Each end of a rodless cylinder's piston needs a piece that bears in the bore and carries the seals. Lengths run outward from the end of the piston's aluminium hub, heights from the bore axis.

- Bore 25 mm, anodised.
- The hub has a 14 mm hole centred at height -2.5, with a 0.6 lead-in. The piece may enter it by 16. A 2.5 mm cross hole lies 9 inside, level and through the hole's axis.
- A steel band 8 wide passes above. Its underside climbs from 8.2 at the hub to 11.6 at 23 out, and must be led there.
- Piston seal: 25 x 17 x 5.5. Cushion seal: 8 x 12 x 3.4.
- An 8 mm pipe enters the end face by 22.
- The end face lies 34 out and stops on a rubber ring 17 in diameter. Air from the pipe must still reach the whole piston there.
- Load: 393 N along the axis and 3.2 N m of bending at the hub; 1.5 m/s.
- 2,000 a year.

It slides on anodised aluminium and under a steel band, so it is acetal, turned from bar, with the stub turned off centre.

A land 24.8 mm in diameter and 12.5 mm long bears in the bore. The stub is 13.94 mm in diameter and 16 mm long. Its top stays at height 4.5, below the band, so it keeps its full section. Bending gives 3,200/266 mm³ = 12 MPa at its root, which has a 0.8 mm radius. A cross hole takes a spring pin.

The band's ramp is a milled channel 8.6 mm wide that follows the band's curve 0.25 mm below it. The land remains on both sides.

Beyond the land come a 6 mm groove for the piston seal and, inside, a 9 mm hole 24 mm deep with the cushion seal's groove. A slot 2 mm wide and 0.8 mm deep crosses the end face. It lets starting air out past the rubber ring.

The part in FreeCAD (millimetres):

```python
"""Support ring. x runs outward from the piston's middle, so the hub ends at x = 22; z is the height from the bore axis."""

import math
import FreeCAD as App
import Part
from FreeCAD import Vector

BORE = 25
DEAD_L = 200  # length over the caps, less the stroke
CAP_L = 22
LEAD = 0.3  # lead-in at holes, and broken edges
SEAT_W = 8.4  # a chord of the bore, on which the inner band seals; it has no recess and no step
SEAT_Z = math.sqrt(BORE ** 2 - SEAT_W ** 2) / 2
BORE_LEAD = 0.5
SPIGOT_L = 20
DISC_T = 2
INNER_BAND_T = 0.15
INNER_BAND_DIP, INNER_BAND_SLOPE, INNER_BAND_R = 5.4, 11, (125, 55)  # the bow that it takes under the guide: radii of crown and feet
BAND_UNDER = SEAT_Z - INNER_BAND_T
YOKE_L = 111
HUB_L = 44
CHANNEL = 8.6
STUB_D, STUB_Z, STUB_L, STUB_PLAY = 14, -2.5, 16, 0.06  # the support rings' stubs lie low, clear of the band
STUB_ROOT_R = 0.8
ROLL_PIN_X = 13
ROLL_PIN = (2.5, 18)
PISTON_END = DEAD_L / 2 - CAP_L - SPIGOT_L - DISC_T
LAND_D, LAND_X, NECK_D = 24.8, 34, 23
SEAL_GROOVE = (46.5, 52.5)
SEAL_ROOT_D = 17
COLLAR_D = 18.4
RAMP_PLAY = 0.25  # under the band
CUSHION_BORE, CUSHION_DEEP = 9, 24
START_SLOT, START_SLOT_DEEP = 2, 0.8  # across the end face: lets the starting air out to the whole piston while it lies on the cushion disc
CUSHION_GROOVE = (50.5, 54.3)
CUSHION_SEAL_D = 12
PLUS_X = Vector(1, 0, 0)
MINUS_X = Vector(-1, 0, 0)
PLUS_Y = Vector(0, 1, 0)


def wave_straight(rise, slope, radii):
    """Length of the straight between the crown and the foot of a band's wave."""
    angle = math.radians(slope)
    return (abs(rise) - sum(radii) * (1 - math.cos(angle))) / math.sin(angle)


def wave_run(rise, slope, radii):
    """From the wave's middle to where the band lies level again."""
    angle = math.radians(slope)
    return sum(radii) * math.sin(angle) + wave_straight(rise, slope, radii) * math.cos(angle)


def above_inner_band(level, width):
    """All that lies above the outward half of the inner band's bow, when that is laid with its ends at this level."""
    crown_r, foot_r = INNER_BAND_R
    slope = math.radians(INNER_BAND_SLOPE)
    run = wave_run(INNER_BAND_DIP, INNER_BAND_SLOPE, INNER_BAND_R)
    y = -width / 2

    def crown(angle):
        return Vector(crown_r * math.sin(angle), y, level - INNER_BAND_DIP + crown_r * (1 - math.cos(angle)))

    def foot(angle):
        return Vector(run - foot_r * math.sin(angle), y, level - foot_r * (1 - math.cos(angle)))

    edges = [
        Part.Arc(crown(0), crown(slope / 2), crown(slope)).toShape(),
        Part.LineSegment(crown(slope), foot(slope)).toShape(),
        Part.Arc(foot(slope), foot(slope / 2), foot(0)).toShape(),
    ]
    corners = [foot(0), Vector(YOKE_L, y, level), Vector(YOKE_L, y, BORE), Vector(0, y, BORE), crown(0)]
    edges += Part.makePolygon(corners).Edges
    return Part.Face(Part.Wire(edges)).extrude(Vector(0, width, 0))


STUB_R = (STUB_D - STUB_PLAY) / 2
SUPPORT_PROFILE = [  # (x, radius), from the shoulder
    (HUB_L / 2, NECK_D / 2), (LAND_X - 2, NECK_D / 2), (LAND_X, LAND_D / 2), (SEAL_GROOVE[0], LAND_D / 2), (SEAL_GROOVE[0], SEAL_ROOT_D / 2), (SEAL_GROOVE[1], SEAL_ROOT_D / 2),
    (SEAL_GROOVE[1], COLLAR_D / 2), (PISTON_END - BORE_LEAD, COLLAR_D / 2), (PISTON_END, COLLAR_D / 2 - BORE_LEAD)]

# turned body
points = [Vector(x, r, 0) for x, r in [*SUPPORT_PROFILE, (PISTON_END, 0), (HUB_L / 2, 0)]]
ring = Part.Face(Part.makePolygon(points + points[:1])).revolve(Vector(0, 0, 0), PLUS_X, 360)

# stub, with its root rounded and its end chamfered
ring = ring.fuse(Part.makeCylinder(STUB_R, STUB_L, Vector(HUB_L / 2, 0, STUB_Z), MINUS_X)).removeSplitter()
root = [e for e in ring.Edges if isinstance(e.Curve, Part.Circle)
        and abs(e.Curve.Radius - STUB_R) < 0.01 and abs(e.CenterOfMass.x - HUB_L / 2) < 0.01]
ring = ring.makeFillet(STUB_ROOT_R, root)
end = [e for e in ring.Edges if abs(e.CenterOfMass.x - (HUB_L / 2 - STUB_L)) < 0.01]
ring = ring.makeChamfer(BORE_LEAD, end)

# cushion bore, with its lead-in and seal groove
ring = ring.cut(Part.makeCylinder(CUSHION_BORE / 2, CUSHION_DEEP, Vector(PISTON_END - CUSHION_DEEP, 0, 0), PLUS_X))
ring = ring.cut(Part.makeCone(CUSHION_BORE / 2, CUSHION_BORE / 2 + LEAD, LEAD, Vector(PISTON_END - LEAD, 0, 0), PLUS_X))
ring = ring.cut(Part.makeCylinder(CUSHION_SEAL_D / 2, CUSHION_GROOVE[1] - CUSHION_GROOVE[0], Vector(CUSHION_GROOVE[0], 0, 0), PLUS_X))

ring = ring.cut(Part.makeBox(START_SLOT_DEEP, BORE, START_SLOT, Vector(PISTON_END - START_SLOT_DEEP, -BORE / 2, -START_SLOT / 2)))
ring = ring.cut(above_inner_band(BAND_UNDER - RAMP_PLAY, CHANNEL))  # the ramp lifts the band back to its seat; the land bears on both sides of it
ring = ring.cut(Part.makeCylinder(ROLL_PIN[0] / 2, 2 * STUB_D, Vector(ROLL_PIN_X, -STUB_D, STUB_Z), PLUS_Y))

result = ring.removeSplitter()
Part.show(result)
```
